Topmost in a diffusion pump, this cap turns rising oil vapour into a downward, umbrella-shaped jet. Zero is the top of the chimney that carries it.
- Chimney: 20 mm outside, stepping in to a 17.8 mm spigot for its last 12 mm. Vapour leaves through side holes, 6.5 mm across, centred at −8.25 mm.
- The jet's throat, between cap and chimney, should be about 140 mm² and lie just below the step.
- Pump wall: 54 mm bore. At least 14 cm² must stay open between cap and wall for the gas.
- A wire clip presses on the cap at +1.5 mm with a few newtons. Its eye, 6.2 mm inside, must also centre the cap.
- Nothing may rise above +11 mm.
- Hot silicone oil vapour; removed by hand for washing.

Gas only gets in past the cap's rim, so I keep the skirt small: 30.6 mm across leaves 15.5 cm² to the wall.

Inside, a 24 mm bore around the 20 mm chimney makes a 2 mm throat of 138 mm². Below it the bore flares to 29 mm over 4.5 mm, which speeds the vapour up and sends it down and outward. The lip is 0.8 mm thick, about as thin as I want to turn and handle.

Above the throat the bore stays wide up to the middle of the side holes, then a 5 mm cone leads the spigot into an 18 mm socket. The closed roof, 1.5 mm thick, rests on the chimney's top.

A 6 mm stem fits the clip's eye with 0.2 mm play and gives fingers something to pull. It ends at +7 mm. All of it is round, so it is turned in one piece from 6061 aluminium.

The part in FreeCAD (millimetres):

```python
"""Upper nozzle. Here z = 0 is the cap's lip; the chimney's top, the brief's zero, is at z = 17.5."""

import FreeCAD as App
import Part
from FreeCAD import Vector

JET_GAP = 2
JET_STEP = 1
JET_LIP = 0.8
TIP_CHAMFER = 0.5
FLARE, FLARE_H, THROAT_H, PLENUM_H, LEAD_IN_H, SPIGOT_H = 2.5, 4.5, 1, 4, 5, 3
SKIRT_H, EAVE_H = FLARE_H + THROAT_H + PLENUM_H + LEAD_IN_H + SPIGOT_H, 12
MIDDLE_D = 20
ROOF_D, ROOF_H, STEM_D, UPPER_L = 19, SKIRT_H + 1.5, 6, 24.5


def skirt_bore(chimney):
    """Flare, throat, lead-in cone and socket of a skirt, from its lip up."""
    throat, socket, mouth = chimney / 2 + JET_GAP, chimney / 2 - JET_STEP, SKIRT_H - SPIGOT_H
    return [(throat + FLARE, 0), (throat, FLARE_H), (throat, mouth - LEAD_IN_H), (socket, mouth), (socket, SKIRT_H)]


UPPER_SKIRT = MIDDLE_D / 2 + JET_GAP + FLARE + JET_LIP
UPPER_OUTSIDE = [(UPPER_SKIRT, 0), (UPPER_SKIRT, EAVE_H), (ROOF_D / 2, ROOF_H), (STEM_D / 2, ROOF_H),
                 (STEM_D / 2, UPPER_L - 2 * TIP_CHAMFER), (STEM_D / 2 - TIP_CHAMFER, UPPER_L)]
UPPER_INSIDE = [*skirt_bore(MIDDLE_D), (0, SKIRT_H), (0, UPPER_L)]
half_section = UPPER_OUTSIDE + UPPER_INSIDE[::-1]

points = [Vector(r, 0, z) for r, z in half_section]
profile = Part.Face(Part.makePolygon(points + points[:1]))
part = profile.revolve(Vector(0, 0, 0), Vector(0, 0, 1), 360)

result = part
Part.show(result)
```
